- Holds an 8 mm round inductive switch upright on a gripper, or the sealing bolt that replaces it.
- Datum: the switch's axis, on the housing's flat shoulder; x points away from the cylinder section.
- The cylinder's wall stands at x = -7.5 and is higher than this part. A screwdriver or key can reach in from above and from +x.
- Housing thread: M5, 11 mm deep, at x = 1, y = 11.5.
- The switch rests on a shoulder in the housing, so its height is already set. It must not creep out under robot shocks or a tug on its cable, and must come out without removing this part.
- Coolant spray, grinding dust.
- 300 a year.

The switch has to be gripped without crushing its thread or barrel, and released with one screw. A split clamp in acetal does both: the plastic gives a little, and coolant doesn't trouble it. At this volume it's milled from solid.

The block is 14 x 38 x 16 mm. Its inner face stands 0.5 mm off the cylinder's wall, so it can sit flat on the shoulder.

An 8 mm hole takes the switch. From there a 1 mm slit runs to the front, and an M3 screw, 10 mm in front of the axis, pulls it together. The screw enters from +x, the side away from the wall, with its head sunk 3 mm, and has 5.5 mm of thread in the far half.

Behind the hole, an M5 x 20 screw with a sunk head holds the block down and engages 9.5 mm. It's separate from the clamp, so changing a switch leaves the bracket in place.

The model, in CadQuery:

```python
"""Right sensor bracket. The origin is on the sensor's axis; the clamp screw comes from outside."""

import cadquery as cq

CLEARANCE = {3: 3.4, 4: 4.5, 5: 5.5, 8: 9, 12: 13, 16: 17}
LEAD_IN, SEAM = 0.5, 0.4  # chamfers of fits, and of edges that show
SENSOR_D = 8
BRACKET_W, BRACKET_H, BRACKET_FRONT, BRACKET_R = 14, 16, -20, 1
BRACKET_BACK = 18
FIXING_X = 1
FIXING_Y = 11.5
FIXING_BORE_D = 9
FIXING_BORE_DEPTH = 5.5
CLAMP_Y = -10
CLAMP_BORE_D = 6
CLAMP_BORE_DEPTH = 3
CLAMP_SLIT = 1

front = cq.Workplane("XY", origin=(0, BRACKET_FRONT, 0))
slit = front.box(CLAMP_SLIT, -BRACKET_FRONT, BRACKET_H, centered=(True, False, False))

bracket = (
    cq.Workplane("XY", origin=(0, BRACKET_FRONT, 0))
    .box(BRACKET_W, BRACKET_BACK - BRACKET_FRONT, BRACKET_H, centered=(True, False, False))
    .edges("|Z")
    .fillet(BRACKET_R)
    .faces(">Z")
    .edges()
    .chamfer(SEAM)
    .cut(slit)
)

bracket = (
    bracket.copyWorkplane(cq.Workplane("XY", origin=(0, 0, BRACKET_H)))
    .pushPoints([(0, 0)])
    .cskHole(SENSOR_D, SENSOR_D + 2 * LEAD_IN, 90)
    .pushPoints([(FIXING_X, FIXING_Y)])
    .cboreHole(CLEARANCE[5], FIXING_BORE_D, FIXING_BORE_DEPTH)
)

bracket = (
    bracket.copyWorkplane(cq.Workplane("YZ", origin=(BRACKET_W / 2, 0, 0)))
    .pushPoints([(CLAMP_Y, BRACKET_H / 2)])
    .cboreHole(CLEARANCE[3], CLAMP_BORE_D, CLAMP_BORE_DEPTH, depth=BRACKET_W / 2)
    .pushPoints([(CLAMP_Y, BRACKET_H / 2)])
    .hole(3)
)

result = bracket
```
